A toy radar car carries a flat model gun that the child aims up and down. It should look like a gun with cooling slits and stay where it is put.

All sizes are from the pivot, with the gun pointing forward:

- Support: a 3 mm wall beside the gun with a 2.4 mm hole. An ST2.2 self-tapping screw comes through it and must find its thread in the gun, over 3 mm.
- Below: a plate whose top is 4.1 mm down and which ends 13.9 mm behind the pivot.
- Ahead: a wall whose top front edge is 21.7 mm forward and 7.1 mm down.
- Aim: at least 30° up and 30° down, with a firm stop at each end.
- Muzzle: past the front tyres, which end 32.4 mm forward, but within 40 mm.

Only finger loads, indoors. 20,000 a year.

A flat silhouette is enough, so the gun is laser-cut from 3 mm plywood, and the screw cuts its thread in a 1.7 mm hole.

The foot is a 3.5 mm radius round the pivot, which turns 0.6 mm clear of the plate below. A neck 7 mm wide lifts the body, whose lower edge is 3.8 mm over the pivot.

The outline makes its own stops. The barrel's underside, 7.4 mm over the pivot, meets the front wall at 37° down. The rear corner of the 25 mm body meets the plate at 38° up.

The barrel is 4.3 mm high and ends 35.8 mm forward, with its nose corners cut back. Five slits, 0.5 mm wide, are engraved 0.3 mm deep instead of cut through, so the barrel keeps nearly its full section.

CAD program (FreeCAD, mm):

```python
"""Gun."""

import math

import FreeCAD as App
import Part
from FreeCAD import Vector

PLY = 3
SLIT = 0.3
NICK = 1.2  # a short cut into the edge marks each place where a piece breaks out of the kit's sheet
PILOT_HOLE = 1.7
LUG_W = 7
GUN_BODY_L = 25
GUN_BODY = (3.8, 13.2)  # lower and upper edge, over the pivot
GUN_BARREL = (7.4, 11.7)
GUN_MUZZLE = 35.8
GUN_NOSE = (2.2, 1.2)
GUN_CORNER_R = 1.5
GUN_SLIT_W, ENGRAVED = 0.5, 0.3
GUN_SLITS = ((6.25, 6), (8.15, 8), (10, 10))  # height, length
GUN_BROW = ((7.3, 11.8), (9.2, 10.7))
GUN_BROW_R = 1
BARREL_SLIT = (-34, -17.2)
GUN_NICK_X = 8.8


def gun_lines():
    """The middle lines of the gun's five cooling slits."""
    bore = sum(GUN_BARREL) / 2
    (brow_x, brow_y), (end_x, end_y) = GUN_BROW
    lines = [[(x, bore) for x in BARREL_SLIT], *[[(-length / 2, y), (length / 2, y)] for y, length in GUN_SLITS],
             [(-end_x, end_y), (-brow_x, brow_y), (brow_x, brow_y), (end_x, end_y)]]
    return [[Vector(x, y, PLY) for x, y in line] for line in lines]


def slit_side(points):
    """The right-hand side of a slit along its middle line, with the round end that it runs into."""
    half = GUN_SLIT_W / 2
    ways = [(q - p).normalize() for p, q in zip(points, points[1:])]
    rights = [Vector(way.y, -way.x, 0) * half for way in ways]
    curves = []
    start = points[0] + rights[0]
    for i, corner in enumerate(points[1:-1]):
        turn = ways[i].getAngle(ways[i + 1])
        setback = GUN_BROW_R * math.tan(turn / 2)
        inward = (ways[i + 1] - ways[i]).normalize()
        centre = corner + inward * (GUN_BROW_R / math.cos(turn / 2))
        first = corner - ways[i] * setback + rights[i]
        last = corner + ways[i + 1] * setback + rights[i + 1]
        middle = centre - inward * (first - centre).Length
        curves += [Part.LineSegment(start, first), Part.Arc(first, middle, last)]
        start = last
    end = points[-1]
    curves += [Part.LineSegment(start, end + rights[-1]),
               Part.Arc(end + rights[-1], end + ways[-1] * half, end - rights[-1])]
    return [curve.toShape() for curve in curves]


low, high = GUN_BODY
lines = gun_lines()

body = Part.makeBox(GUN_BODY_L, high - low, PLY, Vector(-GUN_BODY_L / 2, low, 0))
body = body.makeFillet(GUN_CORNER_R, [e for e in body.Edges if e.BoundBox.ZLength > PLY / 2])
lug = Part.makeBox(LUG_W, low, PLY, Vector(-LUG_W / 2, 0, 0))
lug_end = Part.makeCylinder(LUG_W / 2, PLY)

bottom, top = GUN_BARREL
nose_x, nose_y = GUN_NOSE
outline = [(0, bottom), (0, top), (nose_x - GUN_MUZZLE, top), (-GUN_MUZZLE, top - nose_y),
           (-GUN_MUZZLE, bottom + nose_y), (nose_x - GUN_MUZZLE, bottom), (0, bottom)]
barrel = Part.Face(Part.makePolygon([Vector(x, y, 0) for x, y in outline])).extrude(Vector(0, 0, PLY))

gun = body.multiFuse([lug, lug_end, barrel]).removeSplitter()

cuts = [Part.makeCylinder(PILOT_HOLE / 2, PLY + 2, Vector(0, 0, -1))]
for x in (-GUN_NICK_X, GUN_NICK_X):
    cuts.append(Part.makeBox(SLIT, 2 * NICK, PLY + 2, Vector(x - SLIT / 2, low - NICK, -1)))
# closed slits this narrow are engraved, not cut through
for line in lines:
    slit = Part.Wire(slit_side(line) + slit_side(line[::-1]))
    cuts.append(Part.Face(slit).extrude(Vector(0, 0, -ENGRAVED)))
for tool in cuts:
    gun = gun.cut(tool)

result = gun.removeSplitter()
Part.show(result)
```
